This conductor takes one phase of a 150 kVA stabilizer from a transformer coil up to the contactor that connects the load.

- Datum: the contactor's M10 bolt, on the rear face of its 25 mm wide pad. x runs right, y to the back, z up.
- Coil end: an M10 bolt at x 196, y −88, z −400, on a lead whose face looks to the right. A fuse's tag is clamped on the outside of the same joint.
- The mounting plate's lower edge is at z −35, from y −63 to −28. The conductor has to pass beneath it.
- An insulating brace, 20 mm high, supports it at z −300, in the plane of the coil lead's face.
- A frame rail stands at x 238, from z −248 to −122.
- The next phase's pad is 48 mm to the left.
- Current: 228 A continuous at 380 V; 17 kA peak in a short circuit.
- Room up to 40 °C, in the transformers' warm air.
- 300 a year.

The two joints face different ways, one to the back and one to the right, and the mounting plate lies between them. I use 25 × 5 mm copper bar, as wide as the pad. 228 A/125 mm² is 1.8 A/mm², which is modest for warm air.

From the pad the bar drops, turns forward with its centre 75 mm below the bolt, turns right, and drops again to the coil. It passes 37 mm under the plate's edge and stays 37 mm clear of the frame rail.

Bends over the flat alone would keep the bar in one upright plane from front to back, and it would never get to the right. So the middle bend is made on edge, with an inside radius of 25 mm, one bar width. The two flat bends have 5 mm. The last leg then faces the coil's lead and lies straight against the brace.

Each end has an 11 mm hole, 12.5 mm from the edge. The joints are tinned, and the rest is epoxy-coated, as other phases are close.

The model, in build123d:

```python
"""Return bar L3. The origin is the middle of its upper end, 12.5 above the contactor's bolt and 2.5 behind the pad's rear face."""

import math
from build123d import *

PLATE_T = 3
BEARER_TOP = 80
SER_X = 320
SER_STEPS = ((110, 48), (85, 84), (50, 108))
SER_PITCH, SER_WINDOW, SER_YOKE_H = 205, 310, 90
SER_STACK = SER_STEPS[-1][1]
SER_Z = BEARER_TOP + SER_YOKE_H + SER_WINDOW / 2
SER_CLAMP_W = 45
BOARD_T = 10
LEAD_BOLT_Z = 285
BOARD_FACE = SER_STACK / 2 + SER_CLAMP_W + BOARD_T
BAR_W, BAR_T, BAR_END = 25, 5, 12.5
SENSE_SCREW = 4
GEAR_PLATE_Y = -180
POLE_PITCH = 48
CHANGEOVER_X = 190
POLE_XS = [CHANGEOVER_X + pole * POLE_PITCH for pole in (-1, 0, 1)]
CONTACTOR_Z = 1100
CONTACTOR_PADS = 90
PAD_H = 60
DROP_Y = GEAR_PLATE_Y + PLATE_T + PAD_H + BAR_T / 2
RETURN_Z = 935
COIL_YS = (SER_PITCH, 0, -SER_PITCH)
CLEAR = {3: 3.4, 4: 4.5, 5: 5.5, 6: 6.6, 8: 9, 10: 11, 12: 13.5}
CUT = Mode.SUBTRACT
BOTH = (-1, 1)
ALONG_X = (1, 0, 0)
ALONG_Y = (0, 1, 0)


def bar_radius(pivot, face, width, thick):
    """Centre-line radius of a bend: inside it has one width on edge, and one thickness flat."""
    return 1.5 * (width if abs(pivot.dot(face)) > 0.5 else thick)


def bent_bar(route, face, holes, width=BAR_W, thick=BAR_T):
    """Flat bar along the corners of a route.
    face: the normal of its broad side at the start; holes: place, axis and thread of each bolt or screw."""
    points, face = [Vector(point) for point in route], Vector(face)
    start = points[0]
    with BuildPart() as bar:
        for corner, onward in zip(points[1:], [*points[2:], None]):
            heading, setback = (corner - start).normalized(), 0
            if onward is not None:
                out = (onward - corner).normalized()
                pivot, angle = heading.cross(out).normalized(), heading.get_angle(out)
                radius = bar_radius(pivot, face, width, thick)
                setback = radius * math.tan(math.radians(angle / 2))
            end = corner - heading * setback
            with BuildSketch(Plane(start, x_dir=face, z_dir=heading)):
                Rectangle(thick, width)
            extrude(amount=(end - start).length)
            if onward is not None:
                with BuildSketch(Plane(end, x_dir=face, z_dir=heading)):
                    Rectangle(thick, width)
                revolve(axis=Axis(end + pivot.cross(heading) * radius, pivot), revolution_arc=angle)
                start, face = corner + out * setback, face.rotate(Axis((0, 0, 0), pivot), angle)
        for at, axis, thread in holes:
            with Locations(Plane(at, z_dir=axis)):
                Cylinder((thread if thread == SENSE_SCREW else CLEAR[thread]) / 2, thick, mode=CUT)
    return bar.part


LEAD_JOINT_Z = SER_Z + LEAD_BOLT_Z
FEED_X, RETURN_X = (SER_X + side * (BOARD_FACE + 1.5 * BAR_T) for side in BOTH)


def to_coil(x, level, lead_x, phase):
    """From a contactor's lower pad, along the level to a coil, and down onto the coil's lead."""
    y, pad = COIL_YS[phase], CONTACTOR_Z - CONTACTOR_PADS
    route = [(x, DROP_Y, pad + BAR_END), (x, DROP_Y, level), (x, y, level), (lead_x, y, level), (lead_x, y, LEAD_JOINT_Z - BAR_END)]
    return route, ALONG_Y, [((x, DROP_Y, pad), ALONG_Y, 10), ((lead_x, y, LEAD_JOINT_Z), ALONG_X, 10)]


def return_layout(phase):
    """From the output contactor to the finish of the series winding."""
    return to_coil(POLE_XS[phase], RETURN_Z, RETURN_X, phase)


def from_start(layout, phase):
    """A layout with the start of its route as the origin."""
    route, face, holes = layout(phase)
    start = Vector(route[0])
    return [Vector(point) - start for point in route], face, [(Vector(at) - start, axis, thread) for at, axis, thread in holes]


phase = 2

result = bent_bar(*from_start(return_layout, phase))
```
